In each main joint of a robot arm, a worm wheel turns two arm plates through one shaft.

All positions are from the shaft's middle:
- The wheel's hub covers ±13 mm. Its bore is 25.03 mm, with two opposite keyways for 8 x 7 keys, 25 mm long.
- A 25 mm bore ball bearing, 12 mm wide, sits against each end of the hub and must be a light press fit.
- Rings with 25.05 mm bores or larger fill the space out to the plates.
- The aluminium plates are 10 mm thick, with inner faces at ±40 mm. Their holes will be cut to suit the shaft.

The drive can give 214 N·m from rest, half to each plate, in both directions and with at most 0.05 mm of play in the plates' holes. Bearings and rings go on from the ends, and the plates must come off from outside. The arm works outdoors. 120 shafts a year.

Each end passes 107 N·m into a soft aluminium plate only 10 mm thick, with hardly any play. A single key there would bear on very little, so the ends are milled to squares that drive on four flats, 0.04 mm under the 17 mm of the plates' holes. Torsion in the square is 107,000 / (0.208 × 17³) = 105 MPa, modest for 42CrMo4.

The square measures about 23 mm over its rounded corners, less than the 25 mm shaft, so bearings and rings slide over it. The round part ends at ±40 mm and forms a shoulder for the plates. The squares stop 0.5 mm below the plates' outer faces, so a washer and an M6 screw in each tapped end clamp the plate itself.

Both bearing seats are turned in one pass, which keeps them in line, and measure 25.01 mm once plated. Two opposite key seats are milled in the middle. Nickel plating protects the steel. All sizes hold after plating: for a layer of 0.01 mm, the round part is turned to 24.99 mm and the squares are milled to 16.94 mm, or the wheel's hub would not slide on.

The part in CadQuery (millimetres):

```python
"""Joint shaft."""

import math
import cadquery as cq

SEAT_PRESS = 0.02  # interference, half on a journal and half in a housing
JOINT_SHAFT_D = 25
SQUARE = 17
ARM_IN = 40
ARM_T = 10
ARM_OUT = ARM_IN + ARM_T
SHAFT_END = ARM_OUT - 0.5

SCREW_D, SCREW_LENGTH = 6, 16  # ISO10642
PITCH = 1
KEY_WIDTH, KEY_LENGTH, KEY_DEPTH = 8, 25, 4  # DIN 6885, depth in shaft


def journal(d):
    """A k5 shaft, pressed into its bearings."""
    return d + SEAT_PRESS / 2


# Keyed to the worm wheel; its squares drive the arm plates
shaft = (
    cq.Workplane("XY")
    .circle(journal(JOINT_SHAFT_D) / 2)
    .extrude(ARM_IN, both=True)
    .faces("<Z or >Z")
    .edges()
    .chamfer(0.5)
)
squares = (
    cq.Workplane("XY")
    .box(SQUARE - 0.04, SQUARE - 0.04, 2 * SHAFT_END)
    .edges("|Z")
    .fillet(1)
)
shaft = shaft.union(squares)

for side in (-1, 1):
    key_seat = (
        cq.Workplane("YZ")
        .workplane(offset=side * (JOINT_SHAFT_D / 2 - KEY_DEPTH))
        .slot2D(KEY_LENGTH, KEY_WIDTH, 90)
        .extrude(side * (KEY_DEPTH + 0.1))
    )
    shaft = shaft.cut(key_seat)

# Threads at their major diameter: blind, past the screws' tips
r = SCREW_D / 2
thread, core = SCREW_LENGTH + 1.5 * PITCH, r - PITCH / 2
drilled = thread + 2 * PITCH
tapped = (
    cq.Workplane("XZ")
    .polyline([
        (0, 0),
        (r, 0),
        (r, -thread),
        (core, -thread),
        (core, -drilled),
        (0, -drilled - core * math.tan(math.radians(20))),
    ])
    .close()
    .revolve(360, (0, 0, 0), (0, 1, 0))
    .translate((0, 0, ARM_OUT + 5))
)
shaft = shaft.cut(tapped).cut(tapped.mirror("XY"))

result = shaft
```
